- Closes the inside of the slot through which a robot's laser scanner looks out, so that nobody sees or reaches the chassis.
- Datum: floor level below the robot's centre; y rearward, z up, mm.
- The slot in the skirt is open from z 95 to 137 and about 500 wide.
- Skirt's inner face: an oval with half-axes of about 269 × 282 at z 95 and 261 × 272 at z 139.
- Scanner head: 59 across at (0, −222), rising through the floor of the slot to z 134.
- Four M4 spacers end at z 93: (±195, −125) and (±62, −135). Their screws are driven from above.
- A 42 mm M4 pillar at (0, −180) stands between the slot's floor and ceiling.
- Wheels behind reach forward to y −72 with their springs fully pressed, and outward to x ±214.5.
- Carries only itself; 500 a year.

Floor, back and ceiling can be one sheet, with no joint in the scanner's view. I cut it from 2 mm ABS by laser and bend it hot over a round form. The back is a half circle of 21 mm inside radius, which joins floor and ceiling exactly 42 mm apart. Its outside ends at y = −82, 10 mm clear of the wheels. The liner is about 505 mm wide.

The slot is 509 mm wide at mid height. A liner with straight ends at x ±238 would leave about 16 mm open beyond each, and a finger would get through there to the turning tyre, some 40 mm behind. So the ends of floor, back and ceiling run on to 0.6 mm from the skirt's inner face, which takes the middle of the back out to about x ±252. What stays open is under 5 mm.

The front edges follow the skirt's inner oval with 0.6 mm of play, so the panel slides on without scraping. The scanner's hole is 61 mm, 1 mm clear all round. The floor has 4.5 mm holes for the spacer screws. Above each is a 10 mm hole in the ceiling, because the driver has to come down through it. A 4.5 mm hole in both layers takes the pillar's screws. The pillar holds up a ceiling that is otherwise free along its whole front.

The model, in CadQuery:

```python
"""Slot liner. Floor, round back and ceiling of the laser slot, bent hot from one sheet."""

import math
import cadquery as cq

SKIRT_ROWS = [  # z, half width, depth, exponent
    (5, 275, 290, 2.05), (40, 275, 290, 2.05), (80, 274, 288, 2.05), (122, 268, 280, 2.05), (169, 257, 266, 2.05), (216, 242, 250, 2.05),
    (262, 228, 234, 2.05), (309, 214, 219, 2.05), (356, 202, 205, 2.1), (402, 192, 192, 2.1), (449, 184, 181, 2.15), (519, 176, 167, 2.2),
    (600, 171, 155, 2.25), (690, 166, 144, 2.3), (745, 158, 135, 2.3), (788, 142, 120, 2.3), (820, 116, 99, 2.3)]
BIG_WALL = 3
SKIN_DRAFT = 2
SLOT_LOW = 95
SLOT_HIGH = 137
CLEAR = {3: 3.4, 4: 4.5, 5: 5.5, 6: 6.6}  # clearance holes
LIDAR_Y = -222
LIDAR_D = 59
LINER_T, LINER_HALF, LINER_BACK, LINER_PLAY = 2, 260, -84, 0.6  # the half width is trimmed to the skirt
LINER_POSTS = [(-195, -125), (195, -125), (-62, -135), (62, -135)]
PILLARS = [(0, -180)]
STATIONS, SPOTS = 32, 20


def tan(degrees):
    return math.tan(math.radians(degrees))


def smooth(knots, values):
    """The natural cubic spline through values at knots, as a function."""
    steps = [b - a for a, b in zip(knots, knots[1:])]
    upper, right, bend = [0], [0], [0] * len(knots)
    for i in range(1, len(steps)):
        pivot = 2 * (steps[i - 1] + steps[i]) - steps[i - 1] * upper[-1]
        turn = 6 * ((values[i + 1] - values[i]) / steps[i] - (values[i] - values[i - 1]) / steps[i - 1])
        upper.append(steps[i] / pivot)
        right.append((turn - steps[i - 1] * right[-1]) / pivot)
    for i in range(len(steps) - 1, 0, -1):
        bend[i] = right[i] - upper[i] * bend[i + 1]

    def value(s):
        i = min(max(sum(knot <= s for knot in knots) - 1, 0), len(steps) - 1)
        b = (s - knots[i]) / steps[i]
        a = 1 - b
        return a * values[i] + b * values[i + 1] + ((a ** 3 - a) * bend[i] + (b ** 3 - b) * bend[i + 1]) * steps[i] ** 2 / 6
    return value


run = [0]
for a, b in zip(SKIRT_ROWS, SKIRT_ROWS[1:]):
    run.append(run[-1] + math.hypot(b[0] - a[0], max(abs(b[1] - a[1]), abs(b[2] - a[2]))))
columns = [smooth([s / run[-1] for s in run], column) for column in zip(*SKIRT_ROWS)]


def plain(s, t):
    """The point of the skirt's front at s along and t round the half."""
    z, half, deep, n = (column(s) for column in columns)
    c, v = math.cos(math.pi * t), math.sin(math.pi * t)
    r = (abs(c) ** n + abs(v) ** n) ** (-1 / n)
    y = deep * r * v
    return cq.Vector((half - tan(SKIN_DRAFT) * y) * r * c, -y, z)


def point(s, t, depth):
    """The same, depth under the surface."""
    p = plain(s, t)
    normal = (plain(s + 1e-4, t) - p).cross(plain(s, t + 1e-4) - p).normalized()
    return p - normal * depth


def outline(s, depth, past=0.3):
    """One half section, closed by a chord. Its tips lie past the parting by a share of the depth."""
    points = [point(s, k / SPOTS, depth) for k in range(SPOTS + 1)]
    ways = [(point(s, t + 1e-3, depth) - point(s, t, depth)) * (1e3 / SPOTS) for t in (1e-3, 0.998)]
    for k, way in zip((0, -1), ways):
        points[k] = points[k] + way * ((past * depth - points[k].y) / way.y)
    edge = cq.Edge.makeSpline(points, tangents=ways, parameters=list(range(len(points))), scale=False)
    chord = cq.Edge.makeLine(points[-1], points[0])
    return cq.Wire.assembleEdges([edge, chord])


skirt = cq.Solid.makeLoft([outline(k / STATIONS, BIG_WALL + LINER_PLAY) for k in range(STATIONS + 1)])

LINER_R = (SLOT_HIGH - SLOT_LOW) / 2
middle, centre = (SLOT_LOW + SLOT_HIGH) / 2, LINER_BACK - LINER_R
front = centre - 300

liner = (
    cq.Workplane("YZ")
    .moveTo(front, SLOT_LOW - LINER_T)
    .lineTo(centre, SLOT_LOW - LINER_T)
    .threePointArc((LINER_BACK + LINER_T, middle), (centre, SLOT_HIGH + LINER_T))
    .lineTo(front, SLOT_HIGH + LINER_T)
    .lineTo(front, SLOT_HIGH)
    .lineTo(centre, SLOT_HIGH)
    .threePointArc((LINER_BACK, middle), (centre, SLOT_LOW))
    .lineTo(front, SLOT_LOW)
    .close()
    .extrude(LINER_HALF, both=True)
    .intersect(cq.Workplane(obj=skirt))  # ends and front edges follow the skirt's inner face
)

floor_holes = (
    cq.Workplane("XY", origin=(0, 0, SLOT_LOW))
    .pushPoints([(0, LIDAR_Y)]).circle((LIDAR_D + 2) / 2)
    .pushPoints(LINER_POSTS).circle(CLEAR[4] / 2)
    .extrude(5, both=True)
)
driver_holes = (  # for the driver
    cq.Workplane("XY", origin=(0, 0, SLOT_HIGH))
    .pushPoints(LINER_POSTS).circle(10 / 2)
    .extrude(5, both=True)
)
pillar_holes = (
    cq.Workplane("XY", origin=(0, 0, middle))
    .pushPoints(PILLARS).circle(CLEAR[4] / 2)
    .extrude(50, both=True)
)

result = liner.cut(floor_holes).cut(driver_holes).cut(pillar_holes)
```
